At the lower end of a 500 µL air-displacement pipette, one piece must carry the disposable tip and house the piston; heights are from its end face. The tip needs Ø6.8 there, widening 0.07 mm per mm for 13 mm; a Ø8 piston, nosed to Ø4.5 over 7 mm, descends from 104 to 91.05 through a stationary 7.8×1.5 O-ring based at 113, under a bush with a Ø10.55 nose at 114.4–116.4, its end hollowed to a cone 0.53 mm deep at the piston, and a Ø12.2 body to 131; the frame offers an M16×1 thread from 117 up and two latch arms at R7.4, which must not bend in by 0.5 mm at 126.5–129. An ejector sleeve slides 7 mm down outside (bore Ø7.9 at 10.5, Ø9.35 at 91, Ø14.9 at 108, Ø15.2 at 115), fitting a tip pushes up with 30 N, and 20,000 a year must unscrew for 20 minutes at 121 °C after meeting vapour and splashes.

Tip seat, cylinder, gland and thread come in one PVDF moulding, so no joint between them can leak. PVDF is chosen for the autoclave. The taper lies in a solid cavity, because a seam there would cross the tip's seat.

A long moulded bore needs draft, so the cylinder opens from Ø8.3 to Ø8.6 and cannot seal on the piston. The ring seals in a Ø10.65 gland instead: 1.325 mm for a 1.5 mm cord, 12% squeeze. The cylinder's floor narrows like the piston's nose and ends 1 mm lower, which keeps idle air small.

A Ø18 flange meets the frame's foot on about 53 mm², so 30 N gives 0.6 MPa. Above the thread, a Ø14.4 pilot stands 0.2 mm behind the latch arms and blocks them. An 11 mm hexagon unscrews it.

The shank is weakest at its Ø8.7 top: 29 N sideways on the end gives 29 × 90 / 57 = 46 MPa, near yield by my estimate.

CAD program (CadQuery, mm):

```python
"""Tip cone."""

from math import cos, pi, radians, tan
import cadquery as cq

DRAFT = 0.52  # degrees, on long cores
SLOPE = tan(radians(DRAFT))
FIT = 0.1  # a side, where they only locate
VOLUME = 500
PISTON_D = 8
BLOW_OUT = 3
STROKE = round(VOLUME / (pi * PISTON_D**2 / 4), 2)
FULL = STROKE + BLOW_OUT
HANDLE_Z = 108
PISTON_Z = 104
GLAND_Z = 113
FRAME_Z = 117
CONE_THREAD = (16, 1, 7.5)
NOSE_L = 7
CONE_D, CONE_TAPER, CONE_L = 6.8, 0.07, 13
SHANK_D, AIR_D, AIR_WAIST, CYLINDER_D, CHAMBER_D, HEX_AF = (7.6, 8.7), 3.6, 9, 8.3, 14.6, 11
CONE_FLANGE_D, CONE_FLANGE, PILOT_D, CONE_TOP = 18, 1.5, 14.4, 130
GLAND_D, GLAND_H, GLAND_GUIDE, GLAND_LEAD = 10.65, 1.4, 1.5, 1.5  # the ring is squeezed 12% and fills 84%, counting the hollow in the bush's nose
BUSH_D = 12.2
BUSH_Z = GLAND_Z + GLAND_H


def turned(*points):
    """A closed outline of (radius, z) in the middle plane, revolved about Z."""
    return cq.Workplane("XZ").polyline(points).close().revolve(360, (0, 0), (0, 1))


def make_tip_cone():
    """Its origin is the end face. The pilot starts the thread straight, and locks the frame's latches."""
    floor, under, end, guide = PISTON_Z + NOSE_L - FULL - 1, FRAME_Z - CONE_FLANGE, FRAME_Z + CONE_THREAD[2], BUSH_Z + GLAND_GUIDE
    thread, pilot, waist, mouth = CONE_THREAD[0] / 2, PILOT_D / 2, HEX_AF / 2 - 0.15, BUSH_D / 2 + FIT
    body = turned(
        (0, 0), (CONE_D / 2 - 0.3, 0), (CONE_D / 2 + 0.01, 0.3), ((CONE_D + CONE_TAPER * CONE_L) / 2, CONE_L), (SHANK_D[0] / 2, CONE_L + 1),
        (SHANK_D[1] / 2, floor - NOSE_L), (waist, floor), (waist, GLAND_Z - 4), (CHAMBER_D / 2, GLAND_Z), (CHAMBER_D / 2, under),
        (CONE_FLANGE_D / 2, under), (CONE_FLANGE_D / 2, FRAME_Z), (thread, FRAME_Z), (thread, end - 0.8), (pilot, end),
        (pilot, CONE_TOP - 0.3), (pilot - 0.2, CONE_TOP), (0, CONE_TOP))
    hexagon = cq.Workplane("XY").workplane(offset=HANDLE_Z).polygon(6, HEX_AF / cos(radians(30))).extrude(5, both=True)
    bore = turned(
        (0, 0), (AIR_D / 2 + AIR_WAIST * SLOPE, 0), (AIR_D / 2, AIR_WAIST), (AIR_D / 2 + (floor - NOSE_L - AIR_WAIST) * SLOPE, floor - NOSE_L),
        (CYLINDER_D / 2, floor), (CYLINDER_D / 2 + 0.15, GLAND_Z), (GLAND_D / 2, GLAND_Z), (GLAND_D / 2, guide),
        (mouth - (CONE_TOP - guide - GLAND_LEAD) * SLOPE, guide + GLAND_LEAD), (mouth, CONE_TOP), (0, CONE_TOP))
    return body.union(hexagon).cut(bore)


result = make_tip_cone()
```
